- Job: holds one of the two fixed pins about which a mower's engine deck tilts.
- Datum: the chassis wall's inner face on the pin's axis; outward is positive.
- Wall: mild steel, 5 mm thick, with a 36.4 mm hole.
- Pin: 20 mm ground shaft, outer end at 24.8 mm with a 1 mm chamfer. It must neither turn nor wander.
- A washer of 40 mm diameter, bolted to the pin, bears on this part at 25 mm.
- Shim rings of 28 mm outside diameter bear on its inner face at 0.
- Load: 10.6 kN radial in the worst bump, acting on the pin 19 mm inside the datum.
- The opposite wall's inner face is 550 mm away, and the pin there must be in line.
- Room: a fender 42 mm above the axis, a running track 34 mm below.
- Outdoors, wet. 300 a year.

The load hangs outside its support, so length matters more than wall. With 23.3 mm of bore bearing on the pin between the chamfers, 10.6 kN at 19 mm inside the wall gives about 23 + 182 = 205 MPa at the edge, below the 235 MPa yield of S235. A 20 mm boss would pass that yield.

I saw it from thick S235 tube, 36 mm outside and 25 mm long, and weld it into the wall. It stands flush inside, which gives the shims a flat face. Welding pulls, so both bosses are reamed in line afterwards to 20.1 mm. Chamfers of 0.5 mm lead the pin in.

An M6 set screw keeps the pin from turning. The wall of nearly 8 mm gives it enough thread, and at 17 mm from the datum its centre lies 12 mm outside the wall's outer face, beyond the weld there.

CAD program (build123d, mm):

```python
"""Wall boss. Holds a pivot pin, which a set screw keeps from turning. z = 0 is the wall's inner face."""

from build123d import *

PIVOT_BORE = 20.1
BOSS_D = 36
WALL_BOSS_LENGTH = 25
BOSS_SCREW = 17
BASE = (Align.CENTER, Align.CENTER, Align.MIN)
X = Vector(1, 0, 0)


def outline(corners):
    """A closed outline; a corner (u, v, r) is rounded."""
    with BuildSketch() as sketch:
        Polygon(*[c[:2] for c in corners], align=None)
        for corner in corners:
            if len(corner) > 2:
                fillet(sketch.vertices().sort_by_distance((*corner[:2], 0))[0], corner[2])
    return sketch.sketch


def drill(points, way, d, depth):
    """Holes that start at the points and run the given way."""
    with Locations(*[Plane(p, z_dir=way).location for p in points]):
        Cylinder(d / 2, depth, align=BASE, mode=Mode.SUBTRACT)


def turn(section, mode=Mode.ADD):
    """A body of revolution about z through (r, z) corners."""
    revolve(Plane.XZ * outline(section), Axis.Z, mode=mode)


def pivot_boss(bore, length):
    """Reamed in line with its fellow after welding."""
    with BuildPart() as part:
        turn([(bore / 2 + 0.5, 0), (BOSS_D / 2, 0), (BOSS_D / 2, length), (bore / 2 + 0.5, length), (bore / 2, length - 0.5), (bore / 2, 0.5)])
    return part.part


with BuildPart() as part:
    add(pivot_boss(PIVOT_BORE, WALL_BOSS_LENGTH))
    drill([(BOSS_D / 2, 0, BOSS_SCREW)], -X, 6, BOSS_D / 2)

result = part.part
```
